Please design the visible cover over the deck of a round cleaning robot, 200,000 a year, with no fixings in sight. Datum: robot centre at floor level, z up, front toward −y.

- Deck: 2 mm thick, top at z 74. Six windows, 2.5 × 8.6 mm, have outboard edges at (±62.1, −122), (±140.1, −20), (±130.1, 58).
- Keys: 14.2 mm across, at (0, −120) and (±24, −110), on a 1 mm mat that you hold down.
- Centre: a 70.8 mm ring moves vertically; its 75 mm flange, with ears out to radius 48, stops against your underside at z 78.
- Rear: hold a board, top at z 74, on 2.6 mm pins at (±22, 127) that end at z 75.2. Light guides pass out at x ±9 to ±23, z 74 to 76.5.
- Front: a bumper lip, top at z 74, slides 4 mm inward beneath your edge.

Stay inside radius 155 and below z 82.

The cover is a visible shell with many small holding jobs, so one ABS injection moulding does them all, with its gloss side in the cavity.

The top is 2 mm thick at z 80, which puts the underside at z 78 for the ring's flange. The radius is 152 mm. The hem ends at z 74.4, leaving 0.4 mm over the sliding bumper lip. An 8.5° bevel lowers the front edge.

Six hooks, 8 mm wide, drop through the deck's windows. Each has a groove that takes the 2 mm deck and catches about 0.5 mm under it. Two slides form these grooves. Eight radial ribs rest on the deck, so a pressing hand doesn't bend the plate.

Collars round the 15.2 mm key holes end at z 75 and trap the mat. Two hollow posts go over the rear pins and hold the board down. The hem is notched for the light guides, and the centre hole is 71.4 mm.

The hooks' roots are 1.9 mm thick, 95% of the 2 mm top where about 60% is usual, so on a plain top sink marks would show on the gloss side. A recess 0.6 mm deep and 2 mm wide round each root therefore thins the top there to 1.4 mm. The largest circle that fits into the joint, t + w²/4t for a root w on a top t, shrinks from 2.45 to 2.04 mm; a usual 60% rib on a 2 mm top has 2.18 mm. The hooks' upper ends lie inside the thinned top, at z 78.3 in front, where it slopes, and at z 79.5 elsewhere. Front hooks that ended at z 77.4 would stop up to 0.8 mm short of its sloping underside at one corner.

The model, in build123d:

```python
"""Top plate."""

import functools
import math
from build123d import *

SIDES = (1, -1)  # left, right
WALL = 2
DRAFT = 0.55
PLAY = 0.2
BARB = 0.5
SKIN_R = 163.5
DECK = 72
DECK_TOP = 74
TOP = 80
PLATE_R, PLATE_HEM, BEVEL = 152, 74.4, 8.5
FLAT_Y, FLAT_HALF, FLAT_CENTRE, FLAT_CORNER = 18, 141, 69, 62  # the plate's flat top: a rounded square, corner forward
BUTTONS, BUTTON_D = [(-24, -110), (0, -120), (24, -110)], 15
PLATE_HOOKS = [(s * x, y) for s in SIDES for x, y in ((62, -122), (140, -20), (130, 58))]
TAIL_EYE, TAIL_EYE_T = (9, 23, 141), 2.5  # light guides from the tail's skin to the docking receivers
POST_R = 33.5
TAIL_PINS = [(s * 22, 127) for s in SIDES]


def polygon(points, r=0):
    """A sketch through (x, y) or (x, y, radius) corners."""
    corners, edges, ends = [Vector(*p[:2]) for p in points], [], []
    for k, (p, here) in enumerate(zip(points, corners)):
        radius = p[2] if len(p) > 2 else r
        a, b = ((corners[(k + i) % len(corners)] - here).normalized() for i in (-1, 1))
        half = math.radians(a.get_angle(b)) / 2
        reach = radius / math.tan(half)
        ends.append((here + a * reach, here + (a + b).normalized() * (radius / math.sin(half) - radius) if radius else None, here + b * reach))
    for (start, middle, end), following in zip(ends, ends[1:] + ends[:1]):
        if middle is not None:
            edges.append(Edge.make_three_point_arc(start, middle, end))
        if (following[0] - end).length > 1e-6:
            edges.append(Edge.make_line(end, following[0]))
    return Face(Wire(edges))


def rect(x0, x1, y0, y1, r=0, grow=0):
    (x0, x1), (y0, y1) = sorted((x0, x1)), sorted((y0, y1))
    return polygon([(x0 - grow, y0 - grow), (x1 + grow, y0 - grow), (x1 + grow, y1 + grow), (x0 - grow, y1 + grow)], r)


def disc(d, x=0, y=0):
    return Face(Wire.make_circle(d / 2, Plane((x, y, 0))))


def polar(r, angle, centre=(0, 0)):
    return centre[0] + r * math.cos(math.radians(angle)), centre[1] + r * math.sin(math.radians(angle))


def oval(half, centre, corner, grow=0):
    """A rectangle with barrelled sides: eight tangent arcs."""
    (a, b), (cx, cy) = half, centre
    first = 2 * math.degrees(math.atan((a - cx - corner) / cy))
    last = 90 - 2 * math.degrees(math.atan((b - cy - corner) / cx))
    p, m, q = (polar(corner + grow, t, centre) for t in (first, (first + last) / 2, last))
    arcs = [[(i * x, j * y) for x, y in (p, m, q)] for i in SIDES for j in SIDES]
    arcs += [[(i * p[0], -p[1]), (i * (a + grow), 0), (i * p[0], p[1])] for i in SIDES]
    arcs += [[(-q[0], j * q[1]), (0, j * (b + grow)), (q[0], j * q[1])] for j in SIDES]
    return Face(Wire([Edge.make_three_point_arc(*arc) for arc in arcs]))


def prism(sketch, start, end, draft=DRAFT, along="z", on=Location()):
    """The sketch drawn out from start to end, narrowing by the draft. Along x it is drawn in (y, z), along y in (x, z)."""
    if along == "y":
        start, end = -start, -end
    solid = Solid.extrude(Pos(0, 0, start) * sketch, (0, 0, end - start))
    if draft:
        sides = [f for f in solid.faces() if abs(f.normal_at().Z) < 0.01]
        solid = solid.draft(sides, Plane((0, 0, start), z_dir=(0, 0, end - start)), draft)
    return on * {"x": Plane.YZ, "y": Plane.XZ, "z": Plane.XY}[along].location * solid


def turned(points, r=0, arc=360):
    """A profile of (radius, z) revolved about z."""
    return Solid.revolve(Plane.XZ * polygon(points, r), arc, Axis.Z)


def cut(*tools):
    add(list(tools), mode=Mode.SUBTRACT)


def pad(*feature, **words):
    add(prism(*feature, **words))


def posts(places, d, start, end, draft=DRAFT, **words):
    add([prism(disc(d, *p), start, end, draft, **words) for p in places])


def holes(places, d, start, end, draft=0, **words):
    cut(*[prism(disc(d, *p), start, end, draft, **words) for p in places])


def tail_ways(grow=0.1):
    """Where the two light guides pass out through the plate's hem."""
    x0, x1, front = TAIL_EYE
    return [prism(rect(s * (x0 - grow), s * (x1 + grow), DECK_TOP, DECK_TOP + TAIL_EYE_T + grow), front + 6, SKIN_R + 1, 0, "y") for s in SIDES]


def plate_crown(top):
    """All that lies under the flat top and its bevel."""
    flat = lambda grow, z: Pos(0, FLAT_Y, z) * Rot(0, 0, 45) * oval((FLAT_HALF,) * 2, (FLAT_CENTRE,) * 2, FLAT_CORNER, grow).outer_wire()
    return Solid.make_loft([flat(8 / math.tan(math.radians(BEVEL)), top - 8), flat(0, top)], ruled=True)


def plate_grooves(x, y, reach=1):
    """The groove of one of the plate's hooks, which takes the deck."""
    return prism(rect(x, x + math.copysign(reach, x), y - 4, y + 4), DECK, DECK_TOP, 0)


@functools.cache
def make_top_plate():
    with BuildPart() as plate:
        add(turned([(0, PLATE_HEM), (PLATE_R, PLATE_HEM), (PLATE_R - 0.1, TOP + 0.5, 3.5), (0, TOP + 0.5)]) & plate_crown(TOP))
        cut(turned([(0, PLATE_HEM - 1), (PLATE_R - 1.7, PLATE_HEM - 1), (PLATE_R - 1.9, TOP - 1.5, 1.5), (0, TOP - 1.5)]) & plate_crown(TOP - WALL))
        for x, y in PLATE_HOOKS:
            s = math.copysign(1, x)
            root = rect(x - s * 1.3, x + s * (BARB + 0.1), y - 4, y + 4, grow=2)
            cut(prism(root, DECK_TOP, TOP, 0) & plate_crown(TOP - WALL + 0.6))  # thins the top round the hook's root, against sink marks
            profile = [(-1.3, TOP - 1.7), (BARB + 0.1, TOP - 1.7), (BARB + 0.1, DECK - 0.5), (-0.3, DECK - 2.3), (-1.1, DECK - 2.3)]
            add(prism(polygon([(x + s * u, z + 1.2 * (z > DECK_TOP and y > -100)) for u, z in profile]), y - 4, y + 4, 0, "y"))
            cut(plate_grooves(x, y))
        for angle in range(0, 360, 45):  # ribs that lie on the deck
            pad(rect(64, 96, -0.6, 0.6), TOP - WALL + 0.1, DECK_TOP, on=Rot(0, 0, angle))
        posts(TAIL_PINS, 5.2, TOP - WALL + 0.1, DECK_TOP)  # hold the tail board down on its pins
        holes(TAIL_PINS, 2.9, DECK_TOP, TOP - WALL, DRAFT)
        cut(*tail_ways(PLAY))
        posts(BUTTONS, BUTTON_D + 3, TOP - WALL + 0.1, DECK_TOP + 1, 0)
        holes(BUTTONS, BUTTON_D + 0.2, DECK_TOP, TOP + 1, DRAFT)
        holes([(0, 0)], 2 * (POST_R + 2.2), TOP - 3, TOP + 1)
    return plate.part


result = make_top_plate()
```
